We need 6,000 of these sliding jaws a year, three for each air gripper. Heights are from the slot's floor, radii from the gripper's axis, jaws closed.

The jaw slides 4.1 mm outward in a T-slot: channel 14.6 wide and 5.55 high, neck 8.05 wide, from radius 8.7 to 26. A well for the cam, 8.05 wide, opens the middle of the floor out to radius 16. Its two neighbours stand at 120 degrees and close with it.

A cam drives it by a hammer head 7.4 wide and 2.5 thick, on a 3 mm web, with 3 mm of room behind the head. The head leans in toward the top at 38 degrees; its outer face passes radius 10.3 at height 2.9. A cover lies at height 8.5, notched for the neck from radius 7.

The finger sits at height 13 in an 8 mm groove, with M4 screws at radii 12.5 and 23.5 and a 2 mm cross key at 18.

Loads are 111 N outward or 118 N inward, 30 mm above the seat, and up to 660 N from the cam. Greased, light dust.

High pressure on small sliding faces calls for a hard skin over a tough core. I mill the jaw from 16MnCr5 bar, case-harden it, and grind the guide faces and the track. A relief 1 mm high along each root of the neck lets the wheel run out.

The neck is 7.98 mm wide and guides. The foot, 14 by 5.48 mm, takes the finger's tilt.

The foot runs 4.5 mm further in than the neck, so that it can hold the T-track and keep the cam's pull over the sole. At its inner end, radius 3.5, a neighbour leaves 6.1 mm of half-width against the foot's 7, so I cut the corners by 1.5 mm.

The track is 8.4 mm wide and 2.6 mm deep, which gives the hammer head 0.1 mm of play. Its lips are 2.7 mm thick.

The finger threads are 8 mm deep; the inner one's drilling stops about 1 mm from the track.

The model, in CadQuery:

```python
"""Jaw. x = 0 at the inner end of the finger seat, z = 0 at the sole."""

from math import cos, radians, sin, tan
import cadquery as cq

m4 = 4
m4_core = 3.3
m4_mouth = 4.4
drill_point = 140
spigot_depth = 2
ring_t = 1.5
cap_t = 3.6
cap_z = spigot_depth + ring_t
guide_l = 3.6  # length of the cam's guide in the gripper's body; here it only helps to set the cam's height
rod_lip = 1  # wall at the upper end of that guide
rod_gland = (12.6, 1.9)
piston_h = 9.5
pilot_depth = 2
stroke = 5.3  # gives each jaw its 4 after the hook's play is taken up
piston_z = cap_z + cap_t
wall_z = piston_z + piston_h + stroke
rod_gland_z = wall_z + guide_l
chamber_z = rod_gland_z + rod_gland[1] + rod_lip
wedge_angle = 38
cam_head_h = 5.2
cam_gap = 0.3  # under the head when closed
arm_w = 7.4
track_r = 10.3  # the hammer head's push face at the cam's top
hook_t = 2.5
web_w = 3
hook_blunt, blunt_r = 0.5, 1  # the pointed ends of hammer heads and lips are cut back square
root_r = 0.5  # under the cam's head, and in the corners of grooves and tracks
cam_z = piston_z + piston_h - pilot_depth
shank_l = chamber_z + cam_gap - cam_z
cam_h = shank_l + cam_head_h
wedge_ratio = tan(radians(wedge_angle))
jaw_r = 8  # inner end, closed
jaw_l = 20
jaw_h = 13
jaw_w = 8  # 8 h9 finger seat
jaw_z = 31
foot_w = 14
foot_h = 5.5
jaw_under = 0.02  # neck and foot are ground so far under size
jaw_edge = 0.5
foot_edge = 0.3
relief_h, relief_depth = 1, 0.3  # run-out for the grinding wheel along the root of the neck
finger_pitch = 11  # 2 x M4
finger_thread_depth, finger_drill_depth = 8, 9.1
key_w, key_depth, key_edge = 2, 2, 0.2  # 2 H9 keyway
nose_l = 4.5  # the foot runs on under the cover, and holds the track
nose_lead, nose_corner = 0.5, 1.5  # lead-ins on the ends that run under the slot's lips and between them
hook_play, lip_t = 0.1, 2.7
track_w, track_neck = arm_w + 2 * root_r, web_w + 2 * root_r
track_push, track_pull = hook_play / 2, -hook_t - hook_play / 2  # the track's floor and lips, from the cam's push face
track_at = track_r - jaw_r, cam_z + cam_h - jaw_z
lip_end = track_at[1] / cos(radians(wedge_angle)) + track_pull * wedge_ratio - hook_blunt  # the lips' lower end, along the slope


def polar(r, angle, z=0):
    return r * cos(radians(angle)), r * sin(radians(angle)), z


def both_sides(half):
    """An outline that is symmetric about its second axis, from its right half."""
    return half + [(-u, v) for u, v in reversed(half)]


def blind_hole(d, depth, core_d, core_depth, mouth_d):
    """A tapped or reamed hole from z = 0 downward, with its countersunk mouth, pilot and drill point."""
    point = core_d / 2 / tan(radians(drill_point / 2))
    return (
        cq.Workplane("XZ")
        .polyline([(0, 0), (0, -core_depth - point), (core_d / 2, -core_depth), (core_d / 2, -depth), (d / 2, -depth),
                   (d / 2, (d - mouth_d) / 2), (mouth_d / 2, 0)])
        .close()
        .revolve(360, (0, 0, 0), (0, 1, 0))
    )


def track_plane(r, z, angle=0):
    """Across a wedge: x to the side, y out of the cam's push face, z down along the slope."""
    out, side = cq.Vector(polar(1, angle)), cq.Vector(polar(1, angle + 90))
    down = out * sin(radians(wedge_angle)) - cq.Vector(0, 0, cos(radians(wedge_angle)))
    return cq.Plane(origin=polar(r, angle, z), xDir=side, normal=down)


def slope_plane(r, z, angle=0):
    """In the cam's push face: x down along the slope, y to the side."""
    across = track_plane(r, z, angle)
    return cq.Plane(origin=across.origin, xDir=across.zDir, normal=across.yDir)


neck, shoulder = (jaw_w - jaw_under) / 2, foot_h - jaw_under
finger_thread = blind_hole(m4, finger_thread_depth, m4_core, finger_drill_depth, m4_mouth)

# Foot, with lead-ins round its nose and chamfers along its sides
section = (
    cq.Workplane("YZ", origin=(-nose_l, 0, 0))
    .center(0, shoulder / 2)
    .rect(foot_w, shoulder)
    .extrude(nose_l + jaw_l)
    .edges("|X")
    .chamfer(foot_edge)
)
jaw = (
    cq.Workplane("XY")
    .center((jaw_l - nose_l) / 2, 0)
    .rect(nose_l + jaw_l, foot_w)
    .extrude(shoulder)
    .edges("|Z and <X")
    .chamfer(nose_corner)
    .faces(">Z")
    .edges()
    .filter(lambda e: e.Center().x < 0)
    .chamfer(nose_lead)
    .intersect(section)
)

# Neck, with lead-ins at its inner end and a relief along each root
jaw = jaw.union(
    cq.Workplane("XY", origin=(0, 0, shoulder))
    .center(jaw_l / 2, 0)
    .rect(jaw_l, 2 * neck)
    .extrude(jaw_h - shoulder)
    .edges("|Z and <X")
    .chamfer(nose_lead)
    .faces(">Z")
    .edges()
    .chamfer(jaw_edge)
)
relief_y = neck - relief_depth + foot_w / 2
jaw = jaw.cut(
    cq.Workplane("YZ")
    .pushPoints([(-relief_y, shoulder + relief_h / 2), (relief_y, shoulder + relief_h / 2)])
    .rect(foot_w, relief_h)
    .extrude(jaw_l)
    .edges("|X")
    .fillet(relief_depth)
)

# Sloping front and T-track: the cam pushes on the track's floor, and pulls on its lips
across = track_plane(*track_at)
track = (
    cq.Workplane(across)
    .polyline(both_sides([(foot_w, -jaw_h), (foot_w, track_pull - lip_t), (track_neck / 2, track_pull - lip_t), (track_neck / 2, track_pull),
                          (track_w / 2, track_pull), (track_w / 2, track_push)]))
    .close()
    .extrude(jaw_h, both=True)
    .edges(cq.selectors.ParallelDirSelector(across.zDir))
    .filter(lambda e: abs(abs(e.Center().y) - track_w / 2) < 1e-3)
    .fillet(root_r)
)
jaw = jaw.cut(track)

# The lips end square at the sole
slope = slope_plane(*track_at)
jaw = jaw.cut(
    cq.Workplane(slope)
    .workplane(offset=track_pull + root_r)
    .center(lip_end + track_w / 2, 0)
    .rect(track_w, track_w)
    .extrude(-lip_t)
    .edges(cq.selectors.ParallelDirSelector(slope.zDir))
    .fillet(blunt_r)
)

# Keyway and threads for the finger
jaw = jaw.cut(
    cq.Workplane("XZ", origin=(jaw_l / 2, 0, jaw_h))
    .polyline(both_sides([(key_w / 2, -key_depth), (key_w / 2, -key_edge), (key_w / 2 + key_edge, 0)]))
    .close()
    .extrude(jaw_w, both=True)
)
for x in (jaw_l / 2 - finger_pitch / 2, jaw_l / 2 + finger_pitch / 2):
    jaw = jaw.cut(finger_thread.translate((x, 0, jaw_h)))

result = jaw
```
